- Closes an inspection opening in the flat rear wall of a firefighting robot's hull. The workshop takes it off now and then.
- Opening: 82 x 38 mm with 6 mm corners, in 2 mm steel.
- Four M5 threads in the wall, closed at their inner ends so that no water passes along the screws, on a 100 x 48 mm rectangle centred on the opening.
- A closed-cell foam gasket lies between, 3 mm thick when free. Rings of 9 mm diameter round the screws stop it at 2 mm.
- Must keep out water jets. It sees radiant heat, run-off water and grit.
- 120 a year.

A flat plate does this job: 118 x 66 x 3 mm, laser-cut from 5052-H32 and powder coated. The alloy stands water well if the paint chips.

The plate overlaps the opening by 18 mm at the ends and 14 mm above and below, which gives the foam a wide land. The holes sit 9 mm in from each edge. At 5.5 mm they leave the M5 screws 0.25 mm all round.

Thickness follows from the 100 mm between screws. If the squeezed foam presses with 0.05 N/mm², the two long edges load the plate with about 1.4 N/mm, and it bows about 0.2 mm. The foam is squeezed by 1 mm, so it still seals midway. A 2 mm plate would bow over three times as far. The 6 mm corners leave nothing sharp to catch a hose or glove.

The model, in CadQuery:

```python
"""Rear cover."""

import cadquery as cq

LID_T = 3
HATCH_PLATE = (118, 66)

thick = LID_T
screw = 5.5

result = (
    cq.Workplane("XY")
    .box(HATCH_PLATE[0], HATCH_PLATE[1], thick, centered=(True, True, False))
    .edges("|Z")
    .fillet(6)
    .faces(">Z")
    .workplane(origin=(0, 0, thick))
    .rarray(HATCH_PLATE[0] - 18, HATCH_PLATE[1] - 18, 2, 2)
    .hole(screw)
)
```
